We need a stationary spacer for the roll bearings of a tow crimper, 160 a year. It keeps two outer parts of a bearing set apart and lets grease in between them.

Take the shoulder in the housing as datum, where the bore steps from 62 to 72 mm. A needle bearing's outer ring, 62 mm across, ends level with it. At 5 mm the next part begins: a ball bearing's outer ring on the drive side, or the rim of a cover on the other. Both are 72 mm across. Inside, a 46.5 mm collar turns with the shaft at 530 rpm.

Grease comes through one 3 mm hole in the bore wall, centred 2.5 mm from the shoulder. The spacer may sit at any angle to it. On the drive side its width sets the roll endwise, to within 0.05 mm, and is corrected at assembly. Water may get in.

Because the width is corrected at assembly, I make this a plain ring with two flat faces that can be ground. It is turned from hollow bar in 303 stainless steel, which cuts freely and needs no plating that grinding would remove.

It is turned 5.3 mm wide for the drive side and 5 mm wide for the cover side. Both are 71.9 mm outside, an easy fit in the 72 mm bore. The 56 mm bore leaves a band (62 - 56)/2 = 3 mm wide against the needle bearing's outer ring, and 4.75 mm of grease space around the turning collar.

A groove 3 mm wide and 1 mm deep runs round the outside, level with the grease hole. Grease therefore reaches the two 1.5 mm cross holes whichever way the ring is turned. The rims beside the groove are 1 mm wide on the cover side. Grinding only narrows a ring, and one turned to 5 mm would have nothing to spare where the roll needs a wider one. The drive side's rings therefore have 0.15 mm more on each rim, and are ground to suit, by about as much on both faces, so that the groove stays level with the grease hole. The program draws the drive side's ring; with its grinding stock set to 0 it draws the cover side's.

CAD program (OpenSCAD, mm):

```openscad
// Outer spacer.

$fn = 192;

RING_W = 5;
// for grinding the drive side's rings to suit, half on each face; 0 for the cover side's
GRIND_STOCK = 0.3;
RING_BORE = 56;
BALL_D = 72;
// outer spacer with its grease ways
SPACER_OD = BALL_D - 0.1;
SPACER_GROOVE = 1;
SPACER_HOLE = 1.5;
eps = 0.01;

module spacer() {
    difference() {
        rotate_extrude()
            difference() {
                translate([RING_BORE / 2, -GRIND_STOCK / 2])
                    square([(SPACER_OD - RING_BORE) / 2, RING_W + GRIND_STOCK]);
                translate([SPACER_OD / 2 - SPACER_GROOVE, SPACER_GROOVE])
                    square([SPACER_GROOVE + eps, RING_W - 2 * SPACER_GROOVE]);
            }
        translate([-SPACER_OD / 2, 0, RING_W / 2])
            rotate([0, 90, 0])
                cylinder(d = SPACER_HOLE, h = SPACER_OD);
    }
}

spacer();
```
